Eight lamps on a circuit board, in a row at 9.5 mm pitch, must show as one bar, 75 × 5 mm, on the face of an outdoor control box. Taking the underside of the box's 0.5 mm front panel as datum, the board lies 15.5 mm below. The panel has a slot of 75.6 × 5.6 mm. Under it the lid offers a pocket of 79.4 × 9.4 mm, 2 mm deep, whose floor is open over each lamp by 6.4 × 3.4 mm. Halfway along one long side the pocket has a round bulge, 3.8 mm wide and 1 mm outward, as room for a gate's stub. Ribs 2 mm thick cross below, midway between lamps, down to 13.5 mm; they carry the weight of a car wheel and can't be cut.

One deep bar would collide with the ribs, so I split the guide below the pocket: a continuous bar on top, and eight stems that go down between the ribs. Each stem is 6 × 3 mm and ends 12.5 mm below the panel's underside, which leaves 3 mm over the board for the lamp. The stems taper by 1 degree, so they leave the mould and enter their openings easily.

The visible bar is 75 × 5 mm and stands 0.1 mm proud of the panel. Round it runs a flange, 79 × 9 mm and 2 mm thick, that fills the pocket's depth; the panel covers its edge and the adhesive seals there. Polycarbonate passes light and stands knocks. It must be a diffusing grade: through a clear one the stems would show as eight bright patches with 3.5 mm of dark between them. How even the bar looks is still to be judged on a lit sample, before the mould is cut. The gate sits in the flange's side, out of sight, at mid-length, where the pocket's bulge clears its stub.

The model, in build123d:

```python
"""Light guide."""

from build123d import *

BOX_H = 60
PANEL_T = 0.5
PANEL_Z = BOX_H - PANEL_T
POCKET = 2
BAR_Y, BAR_L, BAR_W, BAR_STEM, BAR_LAP = -32, 75, 5, 3, 2
LAMP_PITCH, STEM_L = 9.5, 6
LAMPS = [(0, BAR_Y + LAMP_PITCH * (k - 3.5)) for k in range(8)]
RIB_Z = 46

with BuildPart() as guide:
    for wide, high in ((BAR_W, PANEL_T + 0.1), (BAR_W + 2 * BAR_LAP, -POCKET)):
        with BuildSketch():
            SlotOverall(BAR_L - BAR_W + wide, wide, rotation=90)
        extrude(amount=high)
    with BuildSketch(Plane((0, -BAR_Y, -POCKET))):  # a stem down to each lamp, between the lid's ribs
        with Locations(*LAMPS):
            SlotOverall(STEM_L, BAR_STEM, rotation=90)
    extrude(amount=RIB_Z + 1 - PANEL_Z + POCKET, taper=1)

result = guide.part
```
